Take x outward from the rotor's axis and height from the arm's axis. This upper half of a drone's motor housing grips a 30 mm tube that ends at x = −42 and has a 5 mm hole on top at x = −65, and meets the lower half at height 0 on M3 screws at x = −80 and −50, 19 mm to each side, and x = 41.5, 17.5 mm to each side. On top, at height 14, stands the motor's 69 mm flange with a 22 mm column through the middle and four M3 threads on a 31 mm circle, at 45 degrees to x; motor leads pass a 10 mm grommet at x = 25, a controller hangs by M3 screws 23 mm to each side with its ears at height 0.2, and a 24 mm wide lamp looks out at x = 46, up to height 4. It carries 105 N of lift and 4 N m of torque in spray and rain, which may enter, as the lower half has drains and the controller is potted; 12,000 a year.

The shape joins a drum, half a tube clamp and a lamp nose, and 12,000 a year pay for a die, so it is cast in A380. The drum's wall is 1.5 mm with 3 degrees of draft; the deck under the motor is 2.5 mm, since the lift enters there.

The clamp must close on the tube before the halves touch. The casting therefore stops 0.2 mm short of the parting plane. Only small lands under the nose screws come closer, to 0.1 mm.

Friction alone should not decide which way the rotor stands. A cast peg, 1.8 mm long, enters the tube's top hole, sets the rotor upright and keeps the pod on if the clamp slackens.

Two posts reach down from the deck for the controller's tapped holes. The column's bore, the screw holes and the lead hole are drilled in a jig after casting, because the motor's position depends on them. Paint covers the outside.

The inside corners where the posts meet the deck, and where the neck and the nose's top meet the drum, have a radius of 0.8 mm: at a sharp one the metal can tear as it shrinks, and the load finds a notch. The tube's seat and the peg have none, as they fit the tube; nor have the screws' ears on the neck, where it would run up to the screw heads.

The neck's radius must end below the drum's bevelled edge, which starts at height 13.2. The neck is therefore 12.2 mm high where it enters the drum; at 13.2 mm it would leave the radius no room. Its bore is 19.6 mm there, which keeps the wall at 2.4 mm. The lower half's neck stands 1 mm further out, and the step between them lies in the groove before the drum.

The model, in build123d:

```python
"""Pod top."""

from math import cos, radians, sin, tan
from build123d import *

SEAT_PLAY = 0.1  # the drilled hole over the motor's column; the peg has half of this in the tube's hole
DRILL_POINT = 118
PITCH = {3: 0.5, 4: 0.7, 5: 0.8}
CLEAR = {3: 3.4, 4: 4.5}
OUTER_D = 30
POD_R = 35.5
POD_TOP = 14
POD_WALL = 1.5
POD_DECK = 2.5
POD_GAP = 0.2
COVE, COVE_SINK = 0.8, 0.02  # radius of the inside corners; those of posts and nose end a little inside the wall that they run into
NECK_START, NECK_END, NECK_R, POD_SEAT, NECK_WAY = -88, -38, 17.5, -42, 10  # the way is narrow, so that the neck's radius ends below the drum's bevel
PEG_X, PEG_D, PEG_L = -65, 5, 1.8  # a peg in each half enters the tube: they set the rotor upright and keep the pod on
NOSE_X = 46
NOSE_W = 44
NOSE_TOP = 8
NOSE_ROOT, NOSE_CHEEK = (15, 31), [(20, 27.5), (36.5, 22.5)]  # the nose tapers from the drum, and is cored beside its screws
POD_SCREWS = [(x, s * y) for x, y in ((-80, 19), (-50, 19), (41.5, 17.5)) for s in (1, -1)]
POD_BOSS_R, POD_BOSS_Z = 3.8, 8
POD_LAND_R, POD_NIP = 3.4, 0.1  # lands under the nose's screws meet once the clamp has taken up the casting's scatter
LENS_W = 24
LENS_Z = (-10, 4)
ESC_SCREWS = [(0, 23), (0, -23)]
PHASE_X = 25
PHASE_HOLE = 10
CARRIER_SCREW_R = 15.5
COLUMN_R = 11
X = Vector(1, 0, 0)
Z = Vector(0, 0, 1)
CUT = Mode.SUBTRACT


def on_circle(r, count, start=0):
    return [(r * cos(radians(start + 360 * k / count)), r * sin(radians(start + 360 * k / count))) for k in range(count)]


def inset(outline, by):
    """An anticlockwise outline with its sides moved inward; by may list the side before each corner."""
    by = by if isinstance(by, list) else [by] * len(outline)
    sides = []
    for (x0, y0), (x1, y1), d in zip([outline[-1], *outline], outline, by):
        n = Vector(y0 - y1, x1 - x0).normalized()
        sides.append((n.X, n.Y, n.X * x1 + n.Y * y1 + d))
    return [((c * e - b * f) / (a * e - b * d), (a * f - c * d) / (a * e - b * d)) for (a, b, c), (d, e, f) in zip(sides, [*sides[1:], sides[0]])]


def tapered(outline, levels, plane=Plane.XY):
    """A drafted prism through levels (height, inset)."""
    return Solid.make_loft([plane * Wire.make_polygon([(x, y, z) for x, y in inset(outline, by)]) for z, by in levels], ruled=True)


def oblong(x0, x1, y0, y1):
    return [(x0, y0), (x1, y0), (x1, y1), (x0, y1)]


def turned(profile, at=(0, 0, 0), along=Z):
    """A closed profile (radius, height) revolved about a line."""
    plane = Plane(at, z_dir=along)
    return Solid.revolve(plane * Face(Wire.make_polygon([(r, 0, z) for r, z in profile])), 360, Axis(at, along))


def spindle(steps, at=(0, 0, 0), along=Z):
    """A solid of revolution through steps (radius, height)."""
    return turned([(0, steps[0][1]), *steps, (0, steps[-1][1])], at, along)


def coved(steps, k):
    """A spindle with a radius in the inside corner at step k."""
    r, z = steps[k]
    with BuildPart() as body:
        add(spindle(steps))
        fillet([e for e in body.edges() if abs(e.center().Z - z) < 0.01 and abs(e.length - radians(360) * r) < 0.01], COVE)
    return body.part


def hole(at, along, d, depth, **more):
    return dict(at=tuple(Vector(at)), along=tuple(along), d=d, depth=depth, **more)


def tapped(at, along, size, thread, depth=None):
    return hole(at, along, size - PITCH[size], depth or thread + 3 * PITCH[size], tap=size, tap_depth=thread)


def drillings(holes):
    """What drills, reamers and taps take away."""
    tools = []
    for h in holes:
        r, depth = h["d"] / 2, h["depth"]
        wide, deep = h.get("tap", h.get("ream", 0)) / 2, h.get("tap_depth", depth - 0.5)
        mouth = [(wide, 0), (wide, deep), (r, deep)] if wide else [(r, 0)]
        tools.append(turned([(0, 0), *mouth, (r, depth), (0, depth + r * tan(radians(90 - h.get("point", DRILL_POINT) / 2)))], h["at"], h["along"]))
    return tools


CARRIER_SCREWS = on_circle(CARRIER_SCREW_R, 4, 45)
POD_TOP_HOLES = [hole((0, 0, POD_TOP), -Z, 2 * COLUMN_R + SEAT_PLAY, POD_DECK + 1), *(hole((x, y, POD_TOP), -Z, CLEAR[3], POD_DECK + 1) for x, y in CARRIER_SCREWS),
                 hole((PHASE_X, 0, POD_TOP), -Z, PHASE_HOLE, POD_DECK + 1), *(hole((x, y, POD_BOSS_Z), -Z, CLEAR[3], POD_BOSS_Z + 1) for x, y in POD_SCREWS),
                 *(tapped((x, y, POD_GAP), Z, 3, 7.5) for x, y in ESC_SCREWS)]
CAST_SLOPE = tan(radians(3))


def lamp_window(height):
    return tapered(oblong(40, 100, -LENS_W / 2, LENS_W / 2), [(0, -abs(height) * CAST_SLOPE), (height, 0)])


def pod_half(way, height, floor, nose, window):
    """A die-cast half of the pod: drum, lamp nose and half of the tube clamp."""
    lean = lambda z: z * CAST_SLOPE
    edge, inside = 0.8 if way > 0 else 3, height - floor
    mirrored = lambda half: [*((x, -y) for x, y in half), *reversed(half)]
    nose_plan, nose_room = mirrored([NOSE_ROOT, (NOSE_X, NOSE_W / 2)]), mirrored([*NOSE_CHEEK, *((x, LENS_W / 2 + 2) for x in (NOSE_CHEEK[1][0], NOSE_X - POD_WALL))])
    wall = lambda z: POD_R - lean(height) * z / (height - edge) - COVE_SINK
    apron = coved([(60, 0), (60, way * nose), (wall(nose), way * nose), (wall(nose + 2), way * (nose + 2))], 2)
    with BuildPart() as snout:  # the nose, with the radius that leads its top into the drum
        add(apron)
        add(tapered(nose_plan, [(0, 0), (way * height, lean(height) / 2)]), mode=Mode.INTERSECT)
    with BuildPart() as trunk:  # drum and neck, with the radii between them
        add(spindle([(POD_R, 0), (POD_R - lean(height), way * (height - edge)), (POD_R - lean(height) - edge, way * height)]))
        add(spindle([(NECK_R, -NECK_START), (NECK_R, 3 - NECK_END), (NECK_WAY + 2.2, -NECK_END - 1), (NECK_WAY + 2.2, 25)], along=-X))
        add(tapered(oblong(-100, 60, -60, 60), [(way * POD_NIP, 0), (way * 30, 0)]), mode=Mode.INTERSECT)
        fillet([e for e in trunk.edges() if NECK_END < e.center().X < -30 and 1 < abs(e.center().Z) < NECK_WAY + 3], COVE)
    with BuildPart() as half:
        add([trunk.part, snout.part])
        add([spindle([(POD_BOSS_R + lean(POD_BOSS_Z), 0), (POD_BOSS_R, way * POD_BOSS_Z)], s) for s in POD_SCREWS if s[0] < 0])
        add([tapered(oblong(x - 2.5, x + 2.5, -y, y), [(0, 0), (way * POD_BOSS_Z, lean(POD_BOSS_Z))]) for x, y in POD_SCREWS if x < 0 < y])
        add(tapered(oblong(NECK_START, 60, -60, 60), [(way * POD_GAP, 0), (way * 30, lean(30) / 2)]), mode=Mode.INTERSECT)
        add([spindle([(POD_LAND_R, way * POD_NIP), (POD_LAND_R, way)], s) for s in POD_SCREWS if s[0] > 0])
        bore = POD_R - POD_WALL
        add(spindle([(bore, 0), (bore - lean(inside), way * (inside - edge * 0.7)), (bore - lean(inside) - edge * 0.7, way * inside)]), mode=CUT)
        add(spindle([(OUTER_D / 2, NECK_START - 1), (OUTER_D / 2, POD_SEAT), (NECK_WAY - 0.2, POD_SEAT + 4), (NECK_WAY - 0.2, -20)], along=X), mode=CUT)
        add(tapered(nose_room, [(0, 0), (way * (nose - POD_WALL), lean(nose))]), mode=CUT)
        add(lamp_window(window), mode=CUT)
        add(spindle([((PEG_D - SEAT_PLAY / 2) / 2 - lean(z), way * (OUTER_D / 2 - z)) for z in (-1, PEG_L)], X * PEG_X))
    return half.part


drilled = True

casting = pod_half(1, POD_TOP, POD_DECK, NOSE_TOP, LENS_Z[1])
under_deck = POD_TOP - POD_DECK + COVE_SINK
post = coved([(3, POD_GAP), (3.6, under_deck), (6, under_deck), (6, POD_TOP - 1)], 1)  # its wide end lies in the deck
with BuildPart() as top:
    add(casting)
    add([Pos(x, y) * post for x, y in ESC_SCREWS])
    if drilled:
        add(drillings(POD_TOP_HOLES), mode=CUT)

result = top.part
```
